Some of our chiller's customers use DN 8 hose, 8 mm in the bore. We pack a pair of barbs for them, which makes 4,000 a year. Each must seal on the chiller's port without a gasket and hold the hose at 0.3 bar of pressure or 0.2 bar of suction, with water-glycol down to -15 °C.

The port is stainless steel, and its free end is the datum. It has an internal 60 degree cone, 13 mm wide at that end and narrowing to a 9 mm bore. An M16 x 1 union nut clamps the barb, tightened to 5 N m. The nut's plain bore is 15 mm. Its inner shoulder should sit 3.5 mm in front of the port's end, its outer face 6 mm, and the hole through that end wall is 13.7 mm. The nut goes on from the hose side, and the hose must not rub on it.

Steel cone on steel cone seals without a gasket, so the nose is a 60 degree cone from 10.5 to 14.8 mm. It touches the port between 10.5 and 13 mm. At 5 N m the nut pulls with about 5 / (0.2 x 0.016) = 1,560 N, and on that ring of 46 mm² this gives 34 MPa.

The 14.8 mm collar fits the nut's 15 mm bore and offers it a flat shoulder. A 12 mm neck follows and ends 2 mm beyond the nut's face, where the hose stops.

The tail is 26 mm long. After 8 mm of plain 8 mm diameter come three crests of 9.5 mm, 6 mm apart. They slope toward the tip so that the hose slides on, and are square behind so that it grips. The bore is 5.5 mm, which leaves 1.15 mm of wall at the thinnest places.

Everything is round, so I turn it in one piece from 304 stainless steel.

The model, in OpenSCAD:

```openscad
// Small barb. The port's free end lies at z = PORT_H, not at 0, and the tail points up.

$fn = 96;

PORT_H = 17;
PORT_MOUTH = 13;
CONE = 0.5 / tan(30);
BARB_NOSE = [
    [10.5, PORT_H - (PORT_MOUTH - 10.5) * CONE],
    [14.8, PORT_H + (14.8 - PORT_MOUTH) * CONE],
    [14.8, 20.5]
];
BARB_TAIL = [
    [12, 20.5],
    for (z = [33, 39, 45]) each [[z > 33 ? 11.8 : 12, z], [13.5, z]],
    [11.8, 51]
];  // for hose DN 12
SMALL_BARB_TAIL = [
    BARB_TAIL[0],
    [12, 25],
    [8, 25],
    for (i = [1 : len(BARB_TAIL) - 1]) BARB_TAIL[i] - [4, 0]
];  // for hose DN 8
SMALL_BARB_BORE = 5.5;

// A piece turned to its outline, given as [diameter, z] points.
module turned(outline) {
    rotate_extrude()
        polygon([for (p = outline) [p[0] / 2, p[1]]]);
}

tail = SMALL_BARB_TAIL;
bore = SMALL_BARB_BORE;

turned([
    [bore, BARB_NOSE[0][1]],
    each BARB_NOSE,
    each tail,
    [bore, tail[len(tail) - 1][1]]
]);
```
